- The job: close the fan end of a small electric motor, carry its rear bearing and hold the fan's cowl.
- Datum: the housing's rear face; distances run toward the fan.
- Housing: a register 113.98 across stands 3 out. Lugs take four M4 bolts on a 128 circle, every 90 degrees, with lock washers 1.2 thick under the heads and nuts on the housing's side.
- Bearing 35 x 11 at 6 to 17. Its outer ring must slide, as the casing outgrows the shaft by about 0.1. A wave washer behind it needs 1.7 and pushes with 60 N.
- Lip seal 26 x 7 at 19.7 to 26.7.
- Windings reach 5.5 at up to 51.5 radius, and 10.5 at up to 46.5 radius. The fan begins at 32.
- Cowl: 138.4 inside, held by four radial M4 x 16 screws at 11, in line with the bolts. Cooling air must pass between cowl and shield.
- Load: 115 N radial at the bearing. IP54. 30,000 a year.

Register, bearing seat and cowl seat share one axis, so the A380 die casting gets all three turned in one chucking. The register is bored to 114.02 mm, 0.04 over the housing's. The bearing seat is 35 H7, in which the outer ring can slide, and its pocket runs on 1.7 past the bearing for the wave washer.

Bolts and cowl screws share four ears, 15 mm wide, which leaves the rest of the ring open to the air. The bolt heads sit low in the ears, and the cowl screws pass 1.3 mm behind them. Pads inside the wall give these screws about 6 mm of thread in a blind hole, so water cannot follow them in.

The ears are turned to 138.1 mm to seat the cowl, and their ends slope to lead it on. Eight ribs inside brace the 3 mm end wall against the hub.

The model, in build123d:

```python
"""Rear shield, built along the motor's axis: z grows toward the fan, and the housing's rear face, the brief's datum, is at z = 142."""

import math
from functools import cache
from build123d import *

DRAFT = 1.5  # die castings, outside
CORE_DRAFT = 3  # die castings, in pockets
STOCK = 0.5  # on faces that are machined
QUARTERS = (0, 90, 180, 270)
M4 = 4
M4_CLEAR = 4.5
M4_DRILL = 3.3
TAP_RUNOUT = 1.2
FLANGE_R = 80
REAR = 142
BODY_R = 59
REGISTER_R, REGISTER_L = 57, 3  # the rear shield fits over it
BOLT_PCR, BOLT_BORE = 64, 7.5
BEARING_D = 35
BEARING_W = 11
SEAL_D, SEAL_W, SEAL_LEAD, SEAL_STOP = 26, 7, (0.35, 1), 1  # the seats have a 20 degree lead-in and a shoulder
REAR_BEARING = 148
REAR_SEAT_R = (BEARING_D + 0.02) / 2
WAVE_HIGH = 1.7
HUB_R = 21
REAR_HUB = (146, 171)
POCKET_FLOOR = REAR_BEARING + BEARING_W + WAVE_HIGH
REAR_SEAL = POCKET_FLOOR + SEAL_LEAD[1] + SEAL_W
REAR_WALL, EAR_W, EAR_END, EAR_SEAT = 160, 15, 163, REAR + 2.5  # rear shield
EAR_RAMP, EAR_SLOT = (3, 5), 6  # the ears lead the cowl on, and bear it on a cheek each side of its screw
RIB_T = 2.4
COWL_T = 0.8
COWL_R = 70
COWL_SCREW_AT, COWL_TAP_R = 153, 52.8
EAR_R = COWL_R - COWL_T - 0.15
LOW = (Align.CENTER, Align.CENTER, Align.MIN)


def slope(length, angle):
    return length * math.tan(math.radians(angle))


def radial(angle, r, z, inward=False):
    """A plane square to the radius at that angle, with its x along the motor."""
    way = Vector(1, 0, 0).rotate(Axis.Z, angle)
    return Plane(way * r + Vector(0, 0, z), x_dir=(0, 0, 1), z_dir=-way if inward else way)


def pad(long, wide, high, r=0.8, lean=DRAFT):
    """A drafted block with its top, of the given size, on z = 0."""
    with BuildPart() as block:
        with BuildSketch():
            RectangleRounded(long, wide, r)
        extrude(amount=-high)
        draft(block.faces().filter_by(Plane.XY, reverse=True), Plane.XY, lean)
    return block.part


def pocket(long, wide, deep, r=1.5, lean=CORE_DRAFT):
    """A drafted pocket with its mouth, of the given size, on z = 0; it goes in along +z."""
    less = slope(deep, lean)
    return Pos(0, 0, deep) * pad(long - 2 * less, wide - 2 * less, deep, r - less, lean)


def pin(d, deep, lean=CORE_DRAFT):
    """A tapered core pin or boss along +z."""
    return Solid.make_cone(d / 2, d / 2 - slope(deep, lean), deep)


def tapped(deep):
    """A blind M4 hole down from z = 0, with its tap drill."""
    return turned((0, 0), (M4 / 2, 0), (M4 / 2, -deep), (M4_DRILL / 2, -deep), (M4_DRILL / 2, -deep - TAP_RUNOUT), (0, -deep - TAP_RUNOUT - 1))


def turned(*points, rounds=()):
    """A body of revolution about z from (r, z) corners; rounds are (radius, numbers of corners)."""
    with BuildPart() as body:
        with BuildSketch(Plane.XZ) as section:
            Polygon(*points, align=None)
            for radius, corners in rounds:
                fillet([section.vertices().sort_by_distance((*points[k], 0))[0] for k in corners], radius)
        revolve(axis=Axis.Z)
    return body.part


def ribs(count, r0, r1, z, high, start):
    """Radial ribs that stand on the plane z, along +z, or along -z if high is negative."""
    with BuildPart() as part:
        with PolarLocations((r0 + r1) / 2, count, start):
            with Locations(Location((0, 0, z + high), (180 * (high < 0), 0, 0))):
                add(pad(r1 - r0, RIB_T - 0.4, abs(high), lean=2))
    return part.part


REAR_BORE = [(BEARING_D / 2 + 0.5, REAR_HUB[0]), (REAR_SEAT_R, REAR_HUB[0] + 1), (REAR_SEAT_R, POCKET_FLOOR), (SEAL_D / 2 + SEAL_LEAD[0], POCKET_FLOOR),
             (SEAL_D / 2, REAR_SEAL - SEAL_W), (SEAL_D / 2, REAR_SEAL), (SEAL_D / 2 - 2 * SEAL_STOP, REAR_SEAL), (SEAL_D / 2 - 2 * SEAL_STOP, REAR_HUB[1] + 1)]


@cache
def rear_casting():
    face, inner, back = REAR - STOCK, REGISTER_R - 1.5, REAR_WALL + 3
    seal, seat, (mouth, end) = SEAL_D / 2 - STOCK, BEARING_D / 2 - STOCK, REAR_HUB
    lip, (fall, run), deep = seal - 2 * SEAL_STOP, EAR_RAMP, EAR_END - EAR_SEAT - STOCK
    with BuildPart() as casting:
        add(turned((lip - 0.1, end), (lip + 0.1, REAR_SEAL - STOCK), (seal - 0.3, REAR_SEAL - STOCK), (seal + 0.2, POCKET_FLOOR - STOCK), (seat - 0.4, POCKET_FLOOR - STOCK),
                   (seat + 0.2, mouth), (HUB_R - 0.5, mouth), (HUB_R, REAR_WALL), (inner - 0.8, REAR_WALL), (inner, face), (BODY_R + 0.4, face), (BODY_R - 0.2, back),
                   (HUB_R - 2, back), (HUB_R - 2.3, end), rounds=[(1.5, (7, 8, 12)), (3, (11,)), (1, (4,))]))
        add(ribs(8, HUB_R - 1, inner, REAR_WALL + 1, -5.5, 22.5))
        with BuildPart():  # ears for the bolts and the cowl
            with BuildSketch(Plane.XY.offset(face)):
                with PolarLocations((EAR_R + STOCK + inner + 0.8) / 2 + 0.2, 4):
                    RectangleRounded(EAR_R + STOCK - inner - 0.4, EAR_W + 0.8, 1.5)
            extrude(amount=EAR_END - face, taper=DRAFT)
            add(turned((0, face), (EAR_R + fall, face), (EAR_R + fall, EAR_END - 2 * run), (EAR_R - fall, EAR_END), (0, EAR_END)), mode=Mode.INTERSECT)
        with Locations(Location((0, 0, COWL_SCREW_AT - 3.2), (180, 0, 0))), PolarLocations(COWL_TAP_R + 0.4, 4):  # metal for the cowl screws' threads
            add(pad(8, 7, REAR_WALL + 4 - COWL_SCREW_AT, r=2, lean=CORE_DRAFT))
        with Locations(Location((0, 0, EAR_END), (180, 0, 0))):
            with PolarLocations(BOLT_PCR, 4):
                add(pin(BOLT_BORE - 0.4, deep, lean=2.3), mode=Mode.SUBTRACT)
            with PolarLocations(EAR_R, 4):
                add(pocket(10, EAR_SLOT, deep, lean=2.3), mode=Mode.SUBTRACT)
    return casting.part


floor = REAR + REGISTER_L + 0.3
with BuildPart() as shield:
    add(rear_casting())
    add(turned((HUB_R + 5, floor), (REGISTER_R + 0.01, floor), (REGISTER_R + 0.01, REAR), (FLANGE_R, REAR), (FLANGE_R, REAR - 1), (HUB_R + 5, REAR - 1)), mode=Mode.SUBTRACT)
    add(turned((0, REAR_HUB[0]), *REAR_BORE, (0, REAR_HUB[1] + 1)), mode=Mode.SUBTRACT)
    Cylinder(EAR_R, REAR_HUB[1], align=LOW, mode=Mode.INTERSECT)  # the cowl's seat
    with Locations((0, 0, EAR_END)), PolarLocations(BOLT_PCR, 4):
        Hole(BOLT_BORE / 2, EAR_END - EAR_SEAT)
        Hole(M4_CLEAR / 2, EAR_END - REAR)
    with Locations(*[radial(angle, BOLT_PCR, COWL_SCREW_AT) for angle in QUARTERS]):  # the cowl screws pass behind the bolt heads
        add(tapped(BOLT_PCR - COWL_TAP_R), mode=Mode.SUBTRACT)

result = shield.part
```
